The front wall of a balancing machine's cast bed needs a plate for the maker's name and the rating data, in a workshop full of oil and dust. The wall has four M3 threads, 9 mm deep, at the corners of a rectangle 118 mm wide and 68 mm high; from the middle of that rectangle its flat surface reaches 60 mm up and 70 mm down. Higher up, the bed's machined edge stands 5 mm further forward than the wall, and plate and screw heads should stay behind it so that nothing catches on them; 100 are needed a year.

The plate bears no load, so 1 mm sheet is enough. It is aluminium, which does not rust where the paint gets scratched, and it is cut by laser, since 100 a year do not pay for a punch.

At 130 × 80 mm the hole centres lie 6 mm from the edges, which leaves 4.3 mm of metal outside each hole. Between the upper and lower screw heads a field about 62 mm high stays free for lettering. The holes are 3.4 mm for M3 screws, so small errors in the bed's threads do not matter.

With button heads 1.65 mm high, plate and screws stand 2.65 mm off the wall, well within the 5 mm set-back. The corners are rounded to 4 mm, so that no point faces the operator.

The model, in CadQuery:

```python
"""Rating plate."""

import cadquery as cq

PLATE_SIZE = (130, 80)
PLATE_HOLES = (118, 68)

result = (
    cq.Workplane("XY")
    .rect(*PLATE_SIZE)
    .extrude(1)
    .edges("|Z")
    .fillet(4)
    .faces(">Z")
    .workplane(origin=(0, 0, 1))
    .rect(*PLATE_HOLES, forConstruction=True)
    .vertices()
    .hole(3.4)
)
```
